This part stands beside a door opening, inside the room, and gives the shut leaf's seal something to press on. Left and right jambs both need one, at two doorways: 240 a year.

Datums are the jamb's edge, the wall's inner face and the slab. The leaf's inner face lies 1.3 mm inside the wall's. The seal is a hollow rubber strip, 14 mm wide and 8 mm high, that works best squeezed to 6 mm. The post behind the wall takes 5.5 mm screws 39.3 mm from the edge, at 60, 100, 140, 668, 1276 and 1914 mm up. The strip over the door comes down to 1945 mm. A 35 m/s gust presses the leaf on each jamb with 0.7 kN.

The seal needs a straight face almost two metres long at a set distance from the leaf. An extrusion gives that step in one piece, without the spread of two folds. I use 6063-T6, 3 mm thick, cut to length and drilled in a jig.

A 55 mm leg lies on the wall. A step then lifts the lip 7.3 mm off the wall's face. Less the leaf's 1.3 mm, that leaves 6 mm for the seal. The lip reaches 25 mm over the opening, enough for the 14 mm strip with room on both sides.

At 1944 mm long it ends 1 mm under the strip over the door. The screw heights are repeated from the other end, ten holes in all, so the same piece turned over fits the opposite jamb. The load is about 0.36 N per mm of length. It acts 54 mm from the screw line, where it bends the leg with about 13 MPa on average.

The part in build123d (millimetres):

```python
"""Jamb stop. One extrusion for jambs, heads and astragal: the leg lies at +x, the lip reaches over the opening."""

from build123d import *

SKIN = 1.27
STUD_W = 76
STUD_AT = SKIN + STUD_W / 2
FOOT_SCREWS = (60, 100, 140)
MID_SCREWS = (668, 1276, 1914)
JAMB_L = MID_SCREWS[0] + MID_SCREWS[1]
JAMB_SCREWS = sorted({at for y in FOOT_SCREWS + MID_SCREWS for at in (y, JAMB_L - y)})
TRIM_T = 3
TRIM_W = 55
STOP_LIP = 25
STOP_STEP = 7.3
SCREW_HOLE = 6
CUT = Mode.SUBTRACT
X = Vector(1, 0, 0)
Y = Vector(0, 1, 0)
ALONG_Y = Plane((0, 0, 0), X, Y)


def outline(points, on=Plane.XY):
    """A sketch through corners (x, y) or (x, y, radius)."""
    if sum(a[0] * b[1] - b[0] * a[1] for a, b in zip(points, points[1:] + points[:1])) < 0:
        points = points[::-1]
    with BuildSketch(on) as sketch:
        Polygon(*[p[:2] for p in points], align=None)
        for x, y, radius in [p for p in points if len(p) == 3 and p[2]]:
            fillet(sketch.vertices().sort_by_distance((x, y))[0], radius)
    return sketch.sketch


def prism(points, z0, z1, on=Plane.XY, mode=Mode.ADD):
    extrude(outline(points, on.offset(z0)), z1 - z0, dir=on.z_dir, mode=mode)


def drill(places, d, depth, lead=0):
    """Holes down each place's z axis, begun lead above it."""
    if places:
        with Locations(*[place * Pos(0, 0, lead) for place in places]):
            Cylinder(d / 2, depth + lead, align=(Align.CENTER, Align.CENTER, Align.MAX), mode=CUT)


length = JAMB_L
screws = JAMB_SCREWS
hole = SCREW_HOLE

with BuildPart() as part:
    prism([(TRIM_W, 0), (TRIM_W, TRIM_T), (TRIM_T, TRIM_T, 1), (TRIM_T, STOP_STEP + TRIM_T, 2), (-STOP_LIP, STOP_STEP + TRIM_T, 1),
           (-STOP_LIP, STOP_STEP), (0, STOP_STEP, 1), (0, 0, 1)], 0, length, ALONG_Y)
    drill([Pos(STUD_AT, y) for y in screws], hole, TRIM_T)

result = part.part
```
